The overload spring of a conveyor drive rests on a steel yoke that has to stand 78.2 mm off the frame's side plate, face to face. Three M8 bolts, tightened to 12 N m, run through the yoke into threads in the frame, one of them 99 mm above the other two, and each needs a distance piece around it. With the spring pressed to the end of its travel the yoke is pushed with about 825 N, parallel to the side plate and 113 mm out from it, and must not shift, as a sensor's setting depends on it. The hall is dry; with three to a machine, 1200 a year are required.

The spacer sets the yoke's distance and must keep its end faces closed under a sideways push. It is a 78.2 mm length sawn from 20 x 5 mm steel tube, tumbled and zinc-plated. The 10 mm bore slips over an M8 bolt as it comes from stock.

The bolt clamps it with 12 N m / (0.2 x 8 mm) = 7.5 kN. On 236 mm² of wall that is 32 N/mm².

Each spacer takes a third of the 825 N. Held at both ends, it bends with 275 N x 39 mm = 10.7 N m, which gives 15 N/mm². The push also tips the yoke: 825 N x 113 / 99 mm is about 940 N off the upper bolt's clamping, or 4 N/mm². Together that is well under 32, so no end face opens and the yoke stays where it was set.

CAD program (OpenSCAD, mm):

```openscad
// Yoke spacer.

$fn = 96;

PLATE = 4.76;
FRAME_X = 240;
GEARBOX_X = -405;
GEARBOX_FACE = 80;
TORQUE_X = GEARBOX_X + GEARBOX_FACE;
SPACER_D = 20;
SPACER_WALL = 5;
YOKE_X = TORQUE_X + 2;
bore = SPACER_D - 2 * SPACER_WALL;
outside = SPACER_D;
length = -FRAME_X - YOKE_X - PLATE;
eps = 0.01;

difference() {
    cylinder(d = outside, h = length);
    translate([0, 0, -eps])
        cylinder(d = bore, h = length + 2 * eps);
}
```
